An electronics rack of about 4.5 kg hangs from the inner rim of a bulkhead in a 300 mm bore, and this part is the rack's root. The rim lies between 135 and 149 mm from the axis and has six M5 threads on a 282 mm circle, one at the lowest point. Four 20 mm square rails with M6 threads in their ends stand 88 mm to each side and 100 below the axis, and 128 to each side and 12 above it. A leak probe on one M5 sits beside the lowest screw, and bundles of leads must get past to the bulkhead. The hull is dry; six vehicles are built a year.

Everything it joins lies in one plane, so a flat disc is enough: 6061 plate, 6.35 mm thick, laser-cut, with countersinks and one thread added in a jig. At 295 mm across it keeps 2.5 mm off the bore.

Two large windows let the leads through. What stays is an outer ring 17.5 mm wide, a 32 mm bar across the disc between the upper rails, and a solid segment below, which ties the lower rails together.

The rails' M6 are countersunk from the bulkhead side. The lower ones sit 133 mm from the axis, so their heads reach over the rim; standing heads would hold the disc off its seat.

The probe's thread is turned 6 degrees from the lowest screw, which puts the probe next to that screw at the bottom of the bay, where water collects.

The model, in CadQuery:

```python
"""Rack disc. x is up and y to the side, both from the axis; z = 0 is the face on the bulkhead's rim, and z points into the rack."""

from math import cos, radians, sin, sqrt
import cadquery as cq

CLEAR_R = 135  # inside of the bulkhead's rim
RACK_PCR, RACK_SCREWS = 141, 6
PLATE_T = 4.76  # trays, which lie on the rails
DISC_R, DISC_T = 147.5, 6.35
RAIL = 20
LOW_RAIL, HIGH_RAIL = (88, -100), (128, 12)  # to each side, and height over the axis
LOW_Z = LOW_RAIL[1] + RAIL / 2 + PLATE_T  # top of the low tray
PROBE_TURN = 6
CLEARANCE = {3: 3.4, 4: 4.5, 5: 5.5, 6: 6.6, 8: 9}

RAIL_AT = [(z, side * y) for y, z in (LOW_RAIL, HIGH_RAIL) for side in (-1, 1)]
DISC_PROBE = (-RACK_PCR * cos(radians(PROBE_TURN)), RACK_PCR * sin(radians(PROBE_TURN)))

WINDOW_R = CLEAR_R - 5
BAR_W = RAIL + 12  # bar between the windows, behind the high rails


def rim(x, side=1):
    """Point on the windows' outer circle at height x."""
    return (x, side * sqrt(WINDOW_R**2 - x**2))


bottom = LOW_Z + 2
bar_low, bar_high = HIGH_RAIL[1] - BAR_W / 2, HIGH_RAIL[1] + BAR_W / 2
middle = (bottom + bar_low) / 2

low_window = (
    cq.Workplane("XY")
    .moveTo(*rim(bottom, -1))
    .lineTo(*rim(bottom))
    .threePointArc(rim(middle), rim(bar_low))
    .lineTo(*rim(bar_low, -1))
    .threePointArc(rim(middle, -1), rim(bottom, -1))
    .close()
    .extrude(DISC_T)
    .edges("|Z")
    .fillet(10)
)
high_window = (
    cq.Workplane("XY")
    .moveTo(*rim(bar_high, -1))
    .threePointArc((WINDOW_R, 0), rim(bar_high))
    .close()
    .extrude(DISC_T)
    .edges("|Z")
    .fillet(10)
)

disc = cq.Workplane("XY").circle(DISC_R).extrude(DISC_T).cut(low_window).cut(high_window)

# screws to the bulkhead, and the M5 thread for the probe
disc = (
    disc.faces(">Z")
    .workplane(origin=(0, 0, 0))
    .polarArray(RACK_PCR, 0, 360, RACK_SCREWS)
    .hole(CLEARANCE[5])
)
disc = disc.faces(">Z").workplane(origin=(0, 0, 0)).pushPoints([DISC_PROBE]).hole(5)

# rail screws, sunk into the underside
disc = (
    disc.faces("<Z")
    .workplane(origin=(0, 0, 0))
    .pushPoints(RAIL_AT)
    .cskHole(CLEARANCE[6], round(2.24 * 6, 2), 90)
)

result = disc
```
